The camera head of an underwater vehicle pans on a bracket at the end of its neck. Datum: centre of the neck's front face; the neck is a 70 mm tube along the hull's axis, with four M5 threads on 60 mm, at 45 degrees.

The pan axis is upright, 125 mm ahead. The pan joint's housing, 52 mm across, hangs below the bracket with its top face 52 mm under the datum and four M4 threads on 42 mm. A 24 mm bearing must pass down through the bracket. A 36 mm flange turns 7 mm above the housing's face. A 4 mm pin turns with the head at 33 mm radius, straight ahead of the pan axis when the head looks ahead; the bracket must stop it 4 degrees beyond 80 degrees each way.

Behind the bracket, a cable splitter needs M4 threads 32 mm to each side, 82 mm up. A cable guide in front needs them 8 mm to each side, 110 mm up.

The head weighs up to 4 kg, centred 185 mm ahead; allow double for knocks. Sea water, 12 a year.

An L does this with one bend: an upright leg on the neck and a shelf under the head. The 7 mm below the turning flange allows 6 mm of plate. I use 5052-H32, which folds well and stands sea water, 84 mm wide. The inside radius is 9 mm, one and a half times the thickness.

Doubled, the head's moment at the leg is 2 × 4 × 9.81 × 0.18 = 14 N m. Through the lower screw holes, on 73 × 6²/6 = 438 mm³, that is 32 MPa.

The shelf is rounded about the pan axis. It has a 25 mm opening for the bearing and a 5 mm arc slot at 33 mm radius, whose ends stop the pin just past 84 degrees each way. The housing's four screws are countersunk, since the flange turns just above them. The leg runs on to 120 mm above the neck's axis, so splitter and cable guide screw into tapped holes in the same plate.

The part in FreeCAD (millimetres):

```python
"""Head bracket. The origin lies on the neck's axis, 85 ahead of the neck's front face; x runs to port, y aft and z up."""

import FreeCAD as App
import Part
from FreeCAD import Vector
from math import cos, radians, sin

UP = Vector(0, 0, 1)
AFT = Vector(0, 1, 0)
FORE = Vector(0, -1, 0)
SIDES = (-1, 1)  # starboard, port
CLEAR = {3: 3.4, 4: 4.5, 5: 5.5, 6: 6.6, 8: 9, 10: 11, 16: 17}
SINK = 2.24  # ISO 10642 head over its thread
NECK_D, NECK_WALL, NECK_Y = 70, 10, 85
NECK_PCD, LINK_Z = NECK_D - NECK_WALL, 82
HEAD_Y, HEAD_Z, HEAD_RANGE, HEAD_OVERRUN = -40, 48, 80, 4
ARM_T = 6
ARM_W = 84
ARM_BEND = 9
PAN_DROP = 100
JOINT_PCD = 42
HEAD_BEARING = (15, 17.9, 24, 5)
STOP_R = 33
BRACKET_TOP = 120
SPLITTER_SCREW = 32
GUIDE_ARM_SCREW = (8, 110)


def tapped_through(at, out, m, thick):
    return Part.makeCylinder(m / 2, thick + 0.5, at, -out)


def clearance(at, out, m, thick, sunk=False):
    r = CLEAR[m] / 2
    hole = Part.makeCylinder(r, thick + 0.5, at, -out)
    if sunk:
        head = SINK * m / 2
        hole = hole.fuse(Part.makeCone(head, r, head - r, at, -out))
    return hole


def circle(pcd, count, start=0):
    return [(pcd / 2 * cos(radians(start + k * 360 / count)), pcd / 2 * sin(radians(start + k * 360 / count))) for k in range(count)]


def both(points):
    return [(s * x, y) for s in SIDES for x, y in points]


def prism(edges, way):
    return Part.Face(Part.Wire([e.toShape() for e in edges])).extrude(way)


NECK_FRONT_SCREWS = circle(NECK_PCD, 4, 45)
JOINT_SCREWS = circle(JOINT_PCD, 4, 45)
PAN = Vector(0, HEAD_Y, HEAD_Z - PAN_DROP)
STOP_PIN = 4


def joint_openings(joint):
    """The way of the spindle with its bearing, and the arc slot that stops the joint."""
    sweep_angle = HEAD_RANGE + HEAD_OVERRUN
    r = (STOP_PIN + 1) / 2

    def at(radius, angle):
        # angles run from straight ahead towards port
        a = radians(angle)
        return joint + Vector(radius * sin(a), -radius * cos(a), 0)

    def tip(side):
        a = radians(side * sweep_angle)
        return at(STOP_R, side * sweep_angle) + Vector(cos(a), sin(a), 0) * (side * r)

    inner, outer = STOP_R - r, STOP_R + r
    slot = prism([
        Part.Arc(at(outer, -sweep_angle), at(outer, 0), at(outer, sweep_angle)),
        Part.Arc(at(outer, sweep_angle), tip(1), at(inner, sweep_angle)),
        Part.Arc(at(inner, sweep_angle), at(inner, 0), at(inner, -sweep_angle)),
        Part.Arc(at(inner, -sweep_angle), tip(-1), at(outer, -sweep_angle)),
    ], UP * ARM_T)
    return [Part.makeCylinder(HEAD_BEARING[2] / 2 + 0.5, ARM_T, joint, UP), slot]


def folded_strip():
    """The bent strip, from the pan axis aft and up to the bracket's top."""
    low, high = PAN.z, PAN.z + ARM_T
    front, back = NECK_Y - ARM_T, NECK_Y
    bend_y, bend_z = front - ARM_BEND, high + ARM_BEND
    c = cos(radians(45))

    def p(y, z):
        return Vector(-ARM_W / 2, y, z)

    def bend(r):
        return p(bend_y + r * c, bend_z - r * c)

    return prism([
        Part.LineSegment(p(HEAD_Y, low), p(bend_y, low)),
        Part.Arc(p(bend_y, low), bend(ARM_BEND + ARM_T), p(back, bend_z)),
        Part.LineSegment(p(back, bend_z), p(back, BRACKET_TOP)),
        Part.LineSegment(p(back, BRACKET_TOP), p(front, BRACKET_TOP)),
        Part.LineSegment(p(front, BRACKET_TOP), p(front, bend_z)),
        Part.Arc(p(front, bend_z), bend(ARM_BEND), p(bend_y, high)),
        Part.LineSegment(p(bend_y, high), p(HEAD_Y, high)),
        Part.LineSegment(p(HEAD_Y, high), p(HEAD_Y, low)),
    ], Vector(ARM_W, 0, 0))


def round_end(joint):
    """The half disc that rounds the strip's end about the joint."""
    starboard = joint - Vector(ARM_W / 2, 0, 0)
    port = joint + Vector(ARM_W / 2, 0, 0)
    return prism([
        Part.Arc(starboard, joint + FORE * (ARM_W / 2), port),
        Part.LineSegment(port, starboard),
    ], UP * ARM_T)


HOUSING_HOLES = [clearance(PAN + Vector(x, y, ARM_T), UP, 4, ARM_T, sunk=True) for x, y in JOINT_SCREWS]
BRACKET_HOLES = [clearance(Vector(x, NECK_Y - ARM_T, z), FORE, 5, ARM_T) for x, z in NECK_FRONT_SCREWS]
HEAD_BRACKET_HOLES = HOUSING_HOLES + BRACKET_HOLES + [tapped_through(Vector(x, NECK_Y, z), AFT, 4, ARM_T) for x, z in both([(SPLITTER_SCREW, LINK_Z), GUIDE_ARM_SCREW])]

bracket = folded_strip().fuse(round_end(PAN)).removeSplitter()
for tool in joint_openings(PAN) + HEAD_BRACKET_HOLES:
    bracket = bracket.cut(tool)

result = bracket.removeSplitter()
Part.show(result)
```
